A toy puppy's trunk needs a soft coat with long hair, the longest at least 20 mm, that wipes clean, sheds nothing and is pulled on by hand over a head about 1.8 times as big round as the neck opening. With x forward, y from the middle plane and z from the floor (mm), the hard trunk runs from x -54 to 49.5, to y 29 on each side and from z 25 to 86.5; the head stands on a 41 by 32 oval at (x, z) (27, 70.5), tilted 26.5 degrees forward, a tail lever 4.2 wide comes out at x -41 and swings 14.6 degrees each way about z 68, and legs swing through the belly out to y 22.2. Below the belly their bristled paws reach y 34.3; the ears hang beside the neck down to z 69, between y 27.5 and 35, and the head's skin comes down to z 60 in front. On the right, five 2.6 sound holes lie within 4.5 of (-22.3, 62); the carton leaves y 47.5 on each side, and 100,000 coats are needed a year.

Hair that is one piece with its skin has no joint to come loose, so coat and strands are moulded together in TPE; a pull on single strands is still to be tested. The skin is 2 mm thick, and the grade must be soft enough to stretch over the head.

The strands are 15 to 24 mm long and 1.6 by 1.9 mm thick. They are moulded as they hang. Each one lies in an upright plane, which is a joint between two steel leaves of the cavity, so the joints vent it and it can stretch out as the cavity lifts. About 1 mm of steel or more stays between strands. Short tufts of 5 mm cover the back.

The fur reaches about y 41 on each side, inside the carton. The lower edge turns in under the belly as a 1.5 mm hem and keeps the coat down. Its opening reaches y 25.7, clear of the legs.

The sprue sits on a small hump on the back and is cut as long as the tufts round it. The sound holes are in both flanks.

The model, in FreeCAD:

```python
"""Coat."""

import math

import FreeCAD as App
import Part
from FreeCAD import Vector

SKIN = 2.0
BELLY = 25
HEM, HEM_X, HEM_HALF, HEM_CORNER = 1.5, (-51.5, 47), 25.7, 12  # the coat turns in under the belly, round this opening
TRUNK_OUTLINE = [(-56, 40), (-55.5, 55), (-52, 68), (-45, 77.5), (-37, 83), (-25, 86.5), (-10, 88.5), (6, 87.5), (25, 82), (41, 72), (49, 57), (51.5, 40), (51, 22), (41, 5), (-4, -1), (-46, 5), (-55.5, 22)]
TRUNK_HALF = 31
HUMP_OUTLINE = [(-34, 84), (-31, 90), (-24, 92.5), (-17, 90.5), (-14, 84), (-17, 78), (-24, 76), (-31, 78)]
HUMP_HALF = 7
SKULL_OUTLINE = [(4.5, 100), (5, 118), (7, 130), (13, 139.5), (23, 143.5), (33, 140), (41, 132), (47, 123), (53, 110), (58, 92), (62, 76), (61.5, 66), (55, 61.5), (47, 58.5), (30, 56.5), (13, 63), (5.5, 80)]
SKULL_HALF = 21.5
MUZZLE_OUTLINE = [(35, 96), (39, 110), (48, 119), (59, 121), (70, 117), (79.5, 109), (85, 98), (86, 87), (82.5, 77), (73, 71.5), (59, 72), (46, 74), (38, 83)]
MUZZLE_HALF = 26
NECK_AT, NECK_TILT = (22, 0, 73), 26.5  # the slanted seat of the head on the trunk
EAR_ROWS = [(69, 20, 26, 29), (70, 16, 30, 29), (72, 13, 32.5, 29), (76.5, 9.5, 36, 28.9), (84, 7.5, 38.5, 28.7), (94, 8.5, 37.5, 28.3), (104, 10, 35, 27.6),
            (113, 11, 33, 26.9), (122, 11.5, 31, 26), (128, 11.5, 30, 24.8), (132, 12, 29.5, 22.4), (135, 12.5, 29, 17.8), (137, 14, 28, 11)]
EAR_THICK = 3
TAIL_BASE, TAIL_SLOPE = (-41, 0, 82.4), 32
STRAND_D, STRAND_DEEP, STRAND_SIDES, STRAND_SUNK, STRAND_LENGTHS = 1.6, 1.9, 10, 3.5, (24, 22, 19, 15)
STRAND_DROOPS = [(66, (82, 68, 54)), (78, (68, 54, 44)), (84, (54, 44)), (180, (44, 34))]  # slope of the skin, and the sags: the first that leaves room
STRAND_LIFTS, STRAND_GAP = (42, 35, 49), 1.3  # degrees off the skin, likewise; the least steel between strands side by side (1.0 where one lies over another)
COMB_X, COMB_PITCH, COMB_HEADINGS, COMB_HUB = (-25, 20), 3, (122, 96, 4.6), 18  # swept back, near upright, and the step in the fans
STRAND_LOWEST, FRINGE, BACK_LINE, FUR_HALF, BIB_PARTING = 37, 20, 91, 40.5, 53
FUR_X, FUR_WIDEST, FUR_TAPER = (-72, 66.5), 42, 0.022  # over rump and bib the fur draws in above and below this height
TUFT, TUFT_PITCH, TUFT_LEAN = 5, 3, (-0.3, 0.7, 0)
SPRUE_AT, SPRUE_D = (-24, 0, 91.5), 1.7  # it is cut off as long as the tufts round it
HAIR_GAP = 0.8
HEAD_BRISTLE = 4.8
EAR_BRISTLE = 4.5
TAIL_AXIS = 68
ROCKER_X = -41
DRAFT = 1
PLINTH = dict(size=(20.5, 16), ahead=5.5)  # the head stands on the shells by it; the coat's wide neck opening lies round it
SOUND_HOLE, SOUND_HOLES = 2.6, [(-22.3, 62), (-26.8, 62), (-17.8, 62), (-22.3, 66.5), (-22.3, 57.5)]


def sin(degrees):
    return math.sin(math.radians(degrees))


def cos(degrees):
    return math.cos(math.radians(degrees))


def tan(degrees):
    return math.tan(math.radians(degrees))


NECK = App.Placement(Vector(*NECK_AT), App.Rotation(Vector(0, 1, 0), NECK_TILT))
NECK_ORIGIN, NECK_UP = Vector(*NECK_AT), Vector(sin(NECK_TILT), 0, cos(NECK_TILT))
TAIL_ORIGIN, TAIL_UP = Vector(*TAIL_BASE), Vector(-sin(TAIL_SLOPE), 0, cos(TAIL_SLOPE))


class Chance:
    """Random numbers from a Mersenne twister, the same in every run."""

    def __init__(self, seed):
        state = [19650218]
        for k in range(1, 624):
            state.append((1812433253 * (state[-1] ^ state[-1] >> 30) + k) & 0xFFFFFFFF)
        for k in range(1247):
            i = k % 623 + 1
            last = state[i - 1] ^ state[i - 1] >> 30
            mixed = (state[i] ^ last * 1664525) + seed if k < 624 else (state[i] ^ last * 1566083941) - i
            state[i] = mixed & 0xFFFFFFFF
            if i == 623:
                state[0] = state[623]
        state[0] = 0x80000000
        self.state, self.at = state, 0

    def word(self):
        """The next 32 bits."""
        state, k = self.state, self.at
        self.at = (k + 1) % 624
        y = state[k] & 0x80000000 | state[self.at] & 0x7FFFFFFF
        y = state[k] = state[(k + 397) % 624] ^ y >> 1 ^ (0x9908B0DF if y & 1 else 0)
        y ^= y >> 11
        y ^= y << 7 & 0x9D2C5680
        y ^= y << 15 & 0xEFC60000
        return y ^ y >> 18

    def uniform(self, low, high):
        a, b = self.word() >> 5, self.word() >> 6
        return low + (high - low) * ((a * 67108864 + b) / 9007199254740992)

    def choice(self, items):
        shift = 32 - len(items).bit_length()
        k = self.word() >> shift
        while k >= len(items):
            k = self.word() >> shift
        return items[k]


def seat(p, x_dir, z_dir):
    return App.Placement(p, App.Rotation(x_dir, Vector(), z_dir, "ZXY"))


def beyond(at, up, draft=DRAFT):
    """All that lies past a plane which runs along y; on the left half the plane leans in by the draft."""
    box = Part.makeBox(300, 300, 150, Vector(-150, -150, 0))
    leaning = App.Placement(at, App.Rotation(Vector(0, 0, 1), up * cos(draft) + Vector(0, sin(draft), 0)))
    return box.transformed(leaning.toMatrix())


def both_sides(half):
    return half.fuse(half.mirror(Vector(0, 0, 0), Vector(0, 1, 0)))


def closed_spline(points, **options):
    curve = Part.BSplineCurve()
    curve.interpolate(Points=points, PeriodicFlag=True, **options)
    return curve


class Form:
    """A plump body. Its side outline shrinks toward a centre as y runs out to half; plan and front say how full it is from above and from the front (2: an ellipse)."""

    def __init__(self, outline, centre, half, plan, front):
        self.curve = closed_spline([Vector(x, 0, z) for x, z in outline])
        self.length = self.curve.length()
        self.centre, self.half, self.plan, self.front = Vector(centre[0], 0, centre[1]), half, plan, front
        self.reach = sorted((math.atan2(p.z, p.x), p.Length) for p in self.outline(0, 360))

    def outline(self, inset, count):
        """Points evenly spaced along the side outline, seen from the centre."""
        points = []
        for k in range(count):
            u = self.curve.parameterAtDistance(self.length * (k / count))
            p, t = self.curve.value(u), self.curve.tangent(u)[0]
            points.append(p - self.centre + Vector(t.z, 0, -t.x) * inset)
        return points

    def shrink(self, y):
        """The outline's scale in x and z at a share y of the half width, with draft from the middle plane."""
        return [(1 - y**n) ** (1 / n) * (1 - 0.025 * y) for n in (self.plan, self.front)]

    def section(self, latitude, inset, outline):
        n = (self.plan + self.front) / 2
        y = sin(latitude) / (cos(latitude) ** n + sin(latitude) ** n) ** (1 / n)
        along, up = self.shrink(y)
        return [self.centre + Vector(p.x * along, y * (self.half - inset), p.z * up) for p in outline]

    def solid(self, inset=0):
        """The left half, lofted through its sections, inset all round."""
        outline = self.outline(inset, 36)
        sections = [self.section(latitude, inset, outline) for latitude in range(0, 85, 6)]
        knots = [float(k) for k in range(37)]
        return Part.makeLoft([Part.Wire([closed_spline(s, Parameters=knots).toShape()]) for s in sections], True, False, False, 8)

    def holds(self, p, margin=0):
        y = abs(p.y) / (self.half + margin)
        if y >= 1:
            return False
        along, up = self.shrink(y)
        x, z = (p.x - self.centre.x) / along, (p.z - self.centre.z) / up
        angle, low, high = math.atan2(z, x), 0, len(self.reach) - 1
        while low < high:
            middle = (low + high) // 2
            if self.reach[middle][0] < angle:
                low = middle + 1
            else:
                high = middle
        return math.hypot(x, z) < self.reach[low][1] + margin

    def spots(self, step=0.7):
        """Points with their normals, close together all over the left half."""
        count, levels = round(self.length / step), round(self.length / 4 / step)
        outline = self.outline(0, count)
        rings = [self.section(89 * k / levels, 0, outline) for k in range(levels + 1)]
        return [(p, (ring[k - 1] - ring[(k + 1) % count]).cross(below[k] - above[k]).normalize())
                for below, ring, above in zip(rings, rings[1:], rings[2:]) for k, p in enumerate(ring)]


TRUNK = Form(TRUNK_OUTLINE, (-3, 40), TRUNK_HALF, 4.5, 2.7)
HUMP = Form(HUMP_OUTLINE, (-24, 84), HUMP_HALF, 2, 2)
SKULL = Form(SKULL_OUTLINE, (27, 96), SKULL_HALF, 2.3, 3)
MUZZLE = Form(MUZZLE_OUTLINE, (61, 95), MUZZLE_HALF, 2.3, 2.2)


def trunk_body(inset, floor):
    body = TRUNK.solid(inset).cut(beyond(NECK_ORIGIN - NECK_UP * inset, NECK_UP))
    return body.cut(beyond(Vector(0, 0, floor), Vector(0, 0, -1), 2.2))


def neck_oval(more, low, high, size, ahead=0):
    """The left half of the neck's oval, made larger by more, between two heights over the neck's seat."""
    a, b = size[0] + more, size[1] + more
    arc = Part.ArcOfEllipse(Part.Ellipse(Vector(ahead, 0, low), a, b), 0, math.pi).toShape()
    chord = Part.LineSegment(Vector(ahead - a, 0, low), Vector(ahead + a, 0, low)).toShape()
    oval = Part.Face(Part.Wire([arc, chord])).extrude(Vector(0, 0, high - low))
    return oval.transformed(NECK.toMatrix())


def hem_opening(low):
    """The left half of the coat's opening under the belly."""
    opening = Part.makeBox(HEM_X[1] - HEM_X[0], HEM_HALF, BELLY + 2 - low, Vector(HEM_X[0], 0, low))
    upright = [e for e in opening.Edges if e.CenterOfMass.y > HEM_HALF - 0.1 and e.BoundBox.ZLength > 1]
    return opening.makeFillet(HEM_CORNER, upright)


def tail_slot():
    x0, x1, z0, z1, deep = ROCKER_X - 1.9, ROCKER_X + 1.9, TAIL_AXIS + 2, 90, 6.2
    narrower = deep * tan(2.5)
    return Part.makeWedge(x0, 0, z0, z0 + narrower, x0 + narrower, x1, deep, z1, z1 - narrower, x1 - narrower)


class Crowd:
    """Points that keep a distance from one another."""

    def __init__(self, distance):
        self.distance, self.cells = distance, {}

    def cell(self, p):
        return math.floor(p[0] / self.distance), math.floor(p[1] / self.distance), math.floor(p[2] / self.distance)

    def near(self, p):
        p = (p.x, p.y, p.z)
        for q in self.cells.get(self.cell(p), ()):
            if math.dist(p, q) < self.distance:
                return True
        return False

    def add(self, points):
        """Each point is noted in its own cell and in all cells round it."""
        for p in points:
            p = (p.x, p.y, p.z)
            i, j, k = self.cell(p)
            for a in (i - 1, i, i + 1):
                for b in (j - 1, j, j + 1):
                    for c in (k - 1, k, k + 1):
                        self.cells.setdefault((a, b, c), []).append(p)


def in_rows(spots, height):
    return sorted(spots, key=lambda s: (round(s[0].z / height), s[0].x))


def bristles(spots, length, pitch, free, d):
    """Bristles a pitch apart, wherever free(point) lets them stand; those within 15 degrees of the mould's draw lie along it."""
    roots, stems, hair = Crowd(pitch), Crowd(d + HAIR_GAP), []
    pull, sunk = Vector(0, 0, 1), 0.9
    bristle = Part.makeCylinder(d / 2, length + sunk, Vector(0, 0, -sunk))  # its root is sunk into the skin
    for p, n in spots:
        if not roots.near(p):
            lean = n - pull * n.dot(pull)
            share = max(1.35 * (1 - sin(15) / lean.Length), 0)
            way = (n - lean * (1 - share)).normalize()
            line = [p + way * (length * k / 8) for k in range(9)]
            if all(map(free, line)) and not any(map(stems.near, line)):
                roots.add([p])
                stems.add(line)
                hair.append(bristle.transformed(seat(p, way.cross(pull.cross(n)), way).toMatrix()))
    return hair


def ear_row(z):
    """Back edge, front edge and y of the ear at a height."""
    z = min(max(z, EAR_ROWS[0][0]), EAR_ROWS[-1][0])
    k = next((k for k, row in enumerate(EAR_ROWS) if z < row[0]), len(EAR_ROWS) - 1)
    a, b = EAR_ROWS[k - 1], EAR_ROWS[k]
    return [u + (v - u) * (z - a[0]) / (b[0] - a[0]) for u, v in zip(a[1:], b[1:])]


def at_ear(p, margin):
    """In the room that the ear and its bristles take."""
    if p.z <= EAR_ROWS[0][0] - 1.5 * margin:
        return False
    back, front, y = ear_row(p.z)
    inner, outer = y - EAR_THICK / 2 - margin, y + EAR_THICK + EAR_BRISTLE + margin
    return back - margin < p.x < front + margin and inner < p.y < outer


def strand_spots(droop, length):
    """Along an arc that leaves the skin along x and sags by the droop angle."""
    radius = length / math.radians(droop)
    return [Vector(radius * sin(droop * k / 30), 0, radius * (cos(droop * k / 30) - 1)) for k in range(1, 31)]


def strand(droop, length):
    """Its root is cut aslant, to end in the middle of the skin."""
    bow, along_y = Vector(0, 0, -length / math.radians(droop)), Vector(0, 1, 0)
    sunk, step = droop * STRAND_SUNK / length, 360 / STRAND_SIDES
    points = [Vector(0, STRAND_D / 2 * sin(step * k) / cos(step / 2), -STRAND_DEEP / 2 * cos(step * k)) for k in range(STRAND_SIDES)]
    profile = Part.Face(Part.makePolygon(points + points[:1]))
    profile.rotate(bow, along_y, -sunk)
    below = Part.makeBox(40, 10, 10, Vector(-20, -5, -10 - SKIN / 2))
    below.rotate(Vector(0, 0, 0), along_y, STRAND_LIFTS[0])
    return profile.revolve(bow, along_y, sunk + droop).cut(below).Solids[0]


def over_neck(p):
    return (p - NECK_ORIGIN).dot(NECK_UP) + p.y * tan(DRAFT)


def at_hub(p):
    """Round the middle of a fan, where the mould's leaves would be too thin, and a solid hub takes their place."""
    return any(math.hypot(p.x - x, p.y) < COMB_HUB for x in COMB_X)


def strand_is_free(p):
    """Strands keep within the fur's outline."""
    drawn_in = FUR_TAPER * (p.z - FUR_WIDEST) ** 2 * (0.6 if p.z > FUR_WIDEST else 0.9)
    return p.y < FUR_HALF and FUR_X[0] + drawn_in < p.x < FUR_X[1] - drawn_in and FRINGE < p.z < BACK_LINE - max(0, -0.1 * (p.x + 8), -0.5 * (p.x + 30)) and coat_is_free(p)


def coat_is_free(p):
    """Clear of the middle seam, hump, head, ears, tail, legs and sound holes."""
    at_legs = p.z < BELLY + 1.5 and p.y < 35.8 and -56 < p.x < 53
    at_tail = p.y < 11 and -56 < p.x < -34 and (p - TAIL_ORIGIN).dot(TAIL_UP) > -3.4
    if p.y <= 1.2 or at_legs or at_tail:
        return False
    at_head = over_neck(p) > -1.2 and (SKULL.holds(p, HEAD_BRISTLE + 1.4 if p.z > 68 else 1.5) or MUZZLE.holds(p, HEAD_BRISTLE + 1.6))
    at_holes = any(math.dist((p.x, p.z), at) < SOUND_HOLE for at in SOUND_HOLES) and TRUNK.holds(p, 1.6)
    return not (at_head or at_holes or at_ear(p, 1.6) or HUMP.holds(p, 1.4))


def comb():
    """Upright planes that start at the spine, as (x there, heading), from nose to tail: a fan over the bib, a row swept back over the flank, a fan over the rump."""
    (back, front), (swept, upright, step) = COMB_X, COMB_HEADINGS
    count = round((front - back) / COMB_PITCH)
    planes = [(front, upright - step * k) for k in range(int(upright / step), 0, -1)]
    planes += [(back + COMB_PITCH * k, swept + (upright - swept) * (k / count) ** 2) for k in range(count, -1, -1)]
    return planes + [(back, swept + step * k) for k in range(1, int((180 - swept) / step) + 1)]


def combed_spots(trunk_spots):
    """Roots for strands, with their headings: each strand lies in one of the comb's planes, which are the joints of the mould's leaves."""
    nape = [NECK.multVec(Vector(-x / 2, y / 2, -y / 2 * tan(DRAFT))) for x in range(0, 72) for y in range(1, 48)]
    spots = [(p, n) for p, n in trunk_spots if p.z > STRAND_LOWEST + (4 if p.x < -44 else 0) and over_neck(p) < -(4.5 if p.x > 40 else 1.5)]
    spots = [(p, n) for p, n in spots + [(p, NECK_UP) for p in nape if TRUNK.holds(p, -0.8)] if not at_hub(p)]
    placed = [(p.x, p.y, p, n) for p, n in spots]
    combed = []
    for x, angle in comb():
        if abs(angle - BIB_PARTING) <= COMB_HEADINGS[2] / 2:
            continue
        along, across = cos(angle), sin(angle)
        heading, side = Vector(along, across, 0), Vector(-across, along, 0)
        for px, py, p, n in placed:
            off = py * along - (px - x) * across
            if -0.3 < off < 0.3:
                combed.append((p - side * off, n, heading))
    return combed


def strands():
    """Strands hang down and a little backward from back, flanks and rump, and forward from the bib; each row lies over the one below. Short tufts stand on the back."""
    chance, stems, hair = Chance(1), Crowd(STRAND_D + STRAND_GAP), []
    kinds = {(droop, length) for _, droops in STRAND_DROOPS for droop in droops for length in STRAND_LENGTHS}
    arcs = {kind: strand_spots(*kind) for kind in kinds}
    shapes = {kind: strand(*kind) for kind in kinds}
    trunk_spots = TRUNK.spots()
    for p, n, heading in sorted(combed_spots(trunk_spots), key=lambda s: s[0].z + chance.uniform(0, 2.5)):
        if stems.near(p) or not strand_is_free(p):
            continue
        slope = math.degrees(math.atan2(heading.dot(n), n.z))
        droops = next(angles for steepest, angles in STRAND_DROOPS if slope < steepest)
        lengths = (chance.choice(STRAND_LENGTHS[:2]), *STRAND_LENGTHS[2:])
        for length, droop, lift in [(a, b, c) for a in lengths for b in droops for c in STRAND_LIFTS]:
            rise = lift + (6 if p.x > 42 else 0) - min(slope, 88) + chance.uniform(-2, 2)
            way = heading * cos(rise) + Vector(0, 0, sin(rise))
            if way.dot(n) <= 0.52:
                continue
            up = (Vector(0, 0, 1) - way * way.z).normalize()
            arc = arcs[droop, length]
            if any(stems.near(q) or not strand_is_free(q) for q in (p + way * c.x + up * c.z for c in arc[::-1])):
                continue
            line = [p + way * c.x + up * c.z for c in arc]
            if not any(TRUNK.holds(q, 1.7) and over_neck(q) < 1.7 for q in line[7:]):
                stems.add([p, *line])
                hair.append(shapes[droop, length].transformed(seat(p, way, up).toMatrix()))
                break
    back = in_rows([(p, (n + Vector(*TUFT_LEAN)).normalize()) for p, n in trunk_spots if p.z > 75 and over_neck(p) < -1.2], 1)
    hair += bristles(back, TUFT, TUFT_PITCH, lambda p: coat_is_free(p) and not stems.near(p), STRAND_D)
    crest = [(p, n) for p, n in HUMP.spots() if n.z > 0.85 and p.y > 2.5]
    return hair + bristles(crest, TUFT, TUFT_PITCH, lambda p: True, STRAND_D)


def furred(body, hair):
    """The body and its hair in one solid, bounded by the faces that belong to a single piece of the two."""
    pieces = body.generalFuse([Part.Compound(hair)])[0]
    outer = {}
    for piece in pieces.Solids:
        for face in piece.Faces:
            key = face.hashCode()
            known = outer.get(key, [])
            others = [f for f in known if not f.isSame(face)]
            outer[key] = others if len(others) < len(known) else known + [face]
    return Part.Solid(Part.Shell([face for faces in outer.values() for face in faces]))


def sound_holes(y0):
    """Round holes along y; they narrow inward by the draft."""
    length = TRUNK_HALF + 1 - y0
    return [Part.makeCone(SOUND_HOLE / 2, SOUND_HOLE / 2 - length * tan(0.5), length, Vector(x, TRUNK_HALF + 1, z), Vector(0, -1, 0)) for x, z in SOUND_HOLES]


def coat_outside():
    sprue = Part.makeCylinder(SPRUE_D / 2, TUFT + 1, Vector(*SPRUE_AT), Vector(0, 0, 1), 180)
    return trunk_body(0, BELLY - HEM).fuse(HUMP.solid()).fuse(sprue)


def coat_inside():
    inside = trunk_body(SKIN, BELLY)
    for part in (hem_opening(BELLY - HEM - 1), HUMP.solid(SKIN), neck_oval(0.3, -SKIN - 1, 1, **PLINTH), tail_slot()):
        inside = inside.fuse(part)
    return inside


half = coat_outside().cut(coat_inside())
for hole in sound_holes(18):
    half = half.cut(hole)

result = both_sides(furred(half.Solids[0], strands()))
Part.show(result)
```
